In the sprocket of a small track drive, three planet gears run between two carrier discs. M10 screws between the planets pull the discs together, and this part keeps them apart.

- Distance between the discs: 25 mm. The planets are 24.4 mm wide and must stay free.
- The screws stand on a 45 mm radius, midway between the planets, which are on the same radius and 58 mm over their tips.
- Screw tension: up to 45 kN.
- It runs in grease; 144 a year.

This is a sleeve round the screw, and its length is what matters: 25 mm leaves the planets 0.6 mm of end play, and three equal sleeves keep the discs parallel.

The planet's tips come within 45 − 29 = 16 mm of the screw's axis. An outside diameter of 24 mm leaves 4 mm there. With an 11 mm bore and 0.5 mm chamfers, the end faces have about 300 mm², so 45 kN presses them with 150 MPa. C45 carries that without hardening.

I turn it from bar, drill it and part it off. Separate sleeves are simpler than pillars left standing on one disc, which would have to be milled out of a much thicker blank.

CAD program (CadQuery, mm):

```python
"""Carrier spacer."""

import cadquery as cq

GEAR_GAP = 25

result = (
    cq.Workplane("XY")
    .circle(12)
    .circle(5.5)
    .extrude(GEAR_GAP)
    .faces("<Z or >Z")
    .edges()
    .chamfer(0.5)
)
```
